This shaft turns a steering rack. Datum: the rack's centre height on the shaft's axis, z up, in mm.

The rack has module 2 teeth with a 20° pressure angle. Its pitch line is 17 from the axis, and its teeth are 13.6 wide there. The housing gives a 40 mm round chamber from z −20 to 32. A 6002 bearing (15 × 32 × 9) sits below it and a 6004 (20 × 42 × 12) above, up to z 44. The shaft is lowered in from above, with the lower bearing already in place.

A worm gear motor with a 14 mm hollow shaft, z 50 to 106, drives it through a 5 × 5 × 25 key: 22 N m rated, 44 N m peak, in both directions. Greased and enclosed. 30 a year.

With module 2, a pitch line at 17 mm means 17 teeth, about the fewest that a 20° hob cuts without undercutting. The tips measure 38 mm and clear the chamber by 1 mm. The toothed part is 28 mm long, more than the rack's width.

Rated torque gives 22 N m ÷ 17 mm = 1.3 kN at the teeth. On 13.6 mm of line contact that presses with about 790 MPa, too much for soft C45, so the teeth are induction hardened after hobbing.

Every diameter fits the order of assembly. The upper seat is 20 mm with a press fit, so its bearing goes on at the bench. The lower seat is a hair under 15 mm and slips into the bearing that waits in the housing. The 14 mm end with its keyway plugs into the motor; on the 11 mm left under the keyway, peak torque gives about 170 MPa of shear.

The part in CadQuery (millimetres):

```python
"""Pinion. A tooth points along +x."""

import math
import cadquery as cq

K6 = 0.012
SLIP = 0.012
MODULE = 2
PINION_TEETH = 17
BACKLASH = 0.1
PRESSURE_ANGLE = math.radians(20)
HOUSING_TOP = 44


def tooth_gaps(module, teeth, width, shift=0, backlash=0, depth=1.25):
    """All the gaps of an involute wheel that has a tooth along +x."""
    pitch = module * teeth / 2
    base, root = pitch * math.cos(PRESSURE_ANGLE), pitch + (shift - depth) * module
    half, low = (math.pi / 4 - shift * math.tan(PRESSURE_ANGLE)) * module + backlash / 2, max(base, root + 0.25 * module)

    def flank(r, way):
        def involute(at):
            return math.tan(pressure := math.acos(min(base / at, 1))) - pressure

        turn = math.pi / teeth - way * (half / pitch + involute(r) - involute(pitch))
        return r * math.cos(turn), r * math.sin(turn)

    radii = [low + k * (pitch + 1.2 * module - low) / 5 for k in range(6)]
    middle = root * math.cos(math.pi / teeth), root * math.sin(math.pi / teeth)
    gap = (
        cq.Workplane("XY")
        .moveTo(*flank(root, 1))
        .lineTo(*flank(low, 1))
        .spline([flank(r, 1) for r in radii[1:]], includeCurrent=True)
        .lineTo(*flank(radii[-1], -1))
        .spline([flank(r, -1) for r in radii[-2::-1]], includeCurrent=True)
        .lineTo(*flank(root, -1))
        .threePointArc(middle, flank(root, 1))
        .close()
        .extrude(width / 2, both=True)
    )
    return (
        cq.Workplane("XY")
        .polarArray(0, 0, 360, teeth)
        .eachpoint(lambda loc: gap.val().moved(loc))
        .solids()
    )


PINION_FACE, PINION_LOW, PINION_HIGH, PINION_KEY = 14, -29, HOUSING_TOP - 12, HOUSING_TOP + 36
CHAMFER = 0.8


def pinion_blank():
    tip, end = MODULE * (PINION_TEETH + 2) / 2, HOUSING_TOP + 56
    low, high = (15 - SLIP) / 2, (20 + K6) / 2
    return (
        cq.Workplane("XZ")
        .polyline([
            (0, PINION_LOW),
            (low - CHAMFER, PINION_LOW),
            (low, PINION_LOW + CHAMFER),
            (low, PINION_LOW + 9),
            (10, PINION_LOW + 9),
            (10, -PINION_FACE),
            (tip, -PINION_FACE),
            (tip, PINION_FACE),
            (12.5, PINION_FACE),
            (12.5, PINION_HIGH),
            (high, PINION_HIGH),
            (high, HOUSING_TOP - CHAMFER),
            (high - CHAMFER, HOUSING_TOP),
            (6.98, HOUSING_TOP),
            (6.98, end - CHAMFER),
            (6.98 - CHAMFER, end),
            (0, end),
        ])
        .close()
        .revolve(360, (0, 0), (0, 1))
    )


# DIN 6885 keyway
keyway = cq.Workplane("YZ", origin=(4, 0, PINION_KEY)).slot2D(25, 5, 90).extrude(10)

result = (
    pinion_blank()
    .cut(tooth_gaps(MODULE, PINION_TEETH, 2 * PINION_FACE, backlash=BACKLASH / 2))
    .cut(keyway)
)
```
